Fingers lift the hot lid of a coffee percolator by this part. It sits on a metal tube, 12 mm outside and 10.4 mm inside, which stands 7.5 mm high on the lid's top face. An M4 screw comes up through the lid on the same axis, reaches 5.7 mm above that face and must clamp the tube between lid and knob. The pull is up to 34 N. The lid is close to 100 °C, with steam around it, and the grip must stay comfortable for bare fingers. The whole product may stand no more than 16.6 mm above the lid's top face here. We need 50,000 a year.

Bare fingers near 100 °C call for a poor conductor that does not soften, so the knob is compression-moulded phenolic. It is about 33 mm across and 9 mm high, and its side leans outward from a rounded foot about 27 mm across, so fingers can pull up under the widest line. The mould parts there.

Below it a 10 mm spigot enters the tube with 0.2 mm clearance all round and centres the knob. The spigot is 6.9 mm long, 0.6 mm short of the lid. The screw therefore clamps the tube and does not bottom the spigot.

Threads cut in phenolic would chip, so the spigot is moulded round a 6 mm threaded steel insert, 9 mm long, whose room the program cuts out as a stepped cavity. The insert starts at the spigot's end, where the screw engages it by about 5 mm, and its two knurled bands hold against pull and turning. About 2 mm of phenolic surrounds it.

CAD program (FreeCAD, mm):

```python
"""Knob. z = 0 is its seat on the tube, 7.5 mm above the lid's top face."""

import math

import FreeCAD as App
import Part
from FreeCAD import Vector

DRAFT = 1
PLAY = 0.4
KNOB_R, KNOB_FOOT_R, KNOB_SIDE, KNOB_H = 16.8, 14.8, 6.2, 9
NECK_D, NECK_T, NECK_H = 12, 0.8, 7.5
SPIGOT_L = NECK_H - 0.6  # short of the lid, so that the screw clamps the neck
INSERT_D, INSERT_L = 6, 9

knob = Part.makeCone(KNOB_FOOT_R, KNOB_R, KNOB_SIDE).fuse(
    Part.makeCone(KNOB_R, 0, KNOB_H - KNOB_SIDE, Vector(0, 0, KNOB_SIDE))
)
for z, radius in ((0, 2), (KNOB_SIDE, 1)):
    # a full circle has a single vertex
    rim = [
        e
        for e in knob.Edges
        if len(e.Vertexes) == 1 and abs(e.Vertexes[0].Z - z) < 1e-4
    ]
    knob = knob.makeFillet(radius, rim)

spigot_r = (NECK_D - PLAY) / 2 - NECK_T
spigot = Part.makeCone(
    spigot_r,
    spigot_r - SPIGOT_L * math.tan(math.radians(DRAFT)),
    SPIGOT_L,
    Vector(0, 0, 0),
    Vector(0, 0, -1),
)

insert_body = Part.makeCylinder(INSERT_D / 2 - 0.5, INSERT_L)
for z in (0, INSERT_L * 2 / 3):
    # knurled bands
    insert_body = insert_body.fuse(
        Part.makeCylinder(INSERT_D / 2, INSERT_L / 3, Vector(0, 0, z))
    )
insert_body = insert_body.removeSplitter()

result = knob.fuse(spigot).cut(insert_body.translated(Vector(0, 0, -SPIGOT_L)))
Part.show(result)
```
